Four of these line the mouth of a lifter's square boom, one on each wall, and guide a painted steel tube, 90 mm square, that slides in and out at 15 mm/s without lubrication. The gap between the boom's inner wall and the tube is 5 mm; shims, nominally 1.5 mm, take up the tubes' tolerance both under the part and against the front of the boom's collar, which has two M5 holes for it, 22 mm apart and 11 mm outward from the inner wall. The lower one bears up to 8 kN, all must be replaceable from the front, and 600 are needed a year on dusty sites.

Running dry on paint calls for a plastic that slides well and keeps its size. Acetal does both.

The sliding leaf is 60 mm wide, within the flat of the tube, and bears on 70 mm of the boom's length: 8,000 / (60 × 70) = 1.9 MPa on average. Its 3.3 mm thickness and the 1.5 mm shim fill the gap to within 0.2 mm.

A leaf that thin can't hold a screw, so it ends in a lip 10 mm thick and 22 mm high that turns outward over the collar. The lip keeps the leaf from being dragged in either direction, and its screws are reached from the front.

The holes are 7.5 mm for M5, so the pad can move 1.25 mm either way as the shim changes. A screw head 8.5 mm across no longer covers such a hole once the pad has moved, so each screw takes a washer 15 mm wide and 2 mm thick. A small chamfer at the inner end eases it into the boom.

At 600 a year it is sawn from bar and milled, which avoids a mould.

The model, in CadQuery:

```python
"""Mouth pad. About the edge of the boom's mouth. Its lip is screwed to the collar, through holes wide enough for any shim."""

import cadquery as cq

BOOM = (110, 110, 5)
BOOM_SIDE = BOOM[0] / 2
PAD = (60, 70, 3.3)
PAD_LIP = (22, 10)
PAD_SCREWS = (11, 61)
PAD_HOLE = 7.5
SHIM = 1.5
SIDES = (-1, 1)

PAD_SCREW_Z = BOOM_SIDE - BOOM[2] - PAD_SCREWS[1]  # from the boom's inner wall

(wide, long, t), (high, thick) = PAD, PAD_LIP
top, front = SHIM + t, SHIM + thick
pad = (
    cq.Workplane("YZ")
    .polyline([
        (-long, top),
        (-long, SHIM + 1),
        (1 - long, SHIM),
        (SHIM, SHIM),
        (SHIM, top - high),
        (front, top - high),
        (front, top),
    ])
    .close()
    .extrude(wide / 2, both=True)
)
holes = (
    cq.Workplane("XZ", origin=(0, SHIM, 0))
    .pushPoints([(s * PAD_SCREWS[0], PAD_SCREW_Z) for s in SIDES])
    .circle(PAD_HOLE / 2)
    .extrude(-thick)
)

result = pad.cut(holes)
```
